- The fixed axle of two load rollers, side by side in the end of a truck's support leg.
- Two steel cheeks hold it. They are 10 mm thick, with inner faces 108 mm apart and reamed holes of 20.2 mm. As a weldment, their spacing varies by some tenths.
- Each cheek has an upright 5 mm hole at mid-thickness, which crosses the axle's line.
- The rollers sit 26.6 mm either side of the middle, on ball bearings of 20 mm bore that must slide on by hand.
- Load: 3.4 kN upwards from each roller. The axle doesn't turn.
- A fork's side walls pass 6 mm outside the cheeks each time it is raised.
- Floor dust, dry indoor air. 400 a year, two per truck.

Nothing may stand proud of the cheeks, so a head, nut or circlip is out. The axle is a plain C45 pin, 128 long, flush with both outer faces. A 5 mm cross hole, 5 from one end, takes a spring pin through that cheek. The other end floats, so the weldment's width doesn't matter.

Bright bar is faced and chamfered 0.6 at both ends, cross-drilled, then ground to 19.96, on which the bearings slide.

Each cheek carries 3.4 kN, 32.4 mm from the nearer roller's middle. That is 110 N m, or 141 MPa in the 20 mm section, comfortable for C45. The cross hole lies inside the cheek, where there is hardly any bending.

The part in build123d (millimetres):

```python
"""Roller axle."""

from build123d import *

FAR = (0, 1, 0)
CUT = Mode.SUBTRACT
LEG_W = 108
CHEEK_T = 10
AXLE_D = 20


def rod(d, start, way, length, mode=Mode.ADD):
    add(Solid.make_cylinder(d / 2, length, Plane(start, z_dir=way)), mode=mode)


def turned(*profile, at=Location(), mode=Mode.ADD):
    """Revolves corners (diameter, z) about the Z axis."""
    add(at * Solid.revolve(Face(Wire.make_polygon([(d / 2, 0, z) for d, z in profile])), 360, Axis.Z), mode=mode)


SPRING_PIN_D = 5  # nominal diameter: that of the drilled hole

d, length = AXLE_D - 0.04, LEG_W + 2 * CHEEK_T
with BuildPart() as axle:
    turned((0, 0), (d - 1.2, 0), (d, 0.6), (d, length - 0.6), (d - 1.2, length), (0, length))
    rod(SPRING_PIN_D, (0, -d, CHEEK_T / 2), FAR, 2 * d, CUT)

result = axle.part
```
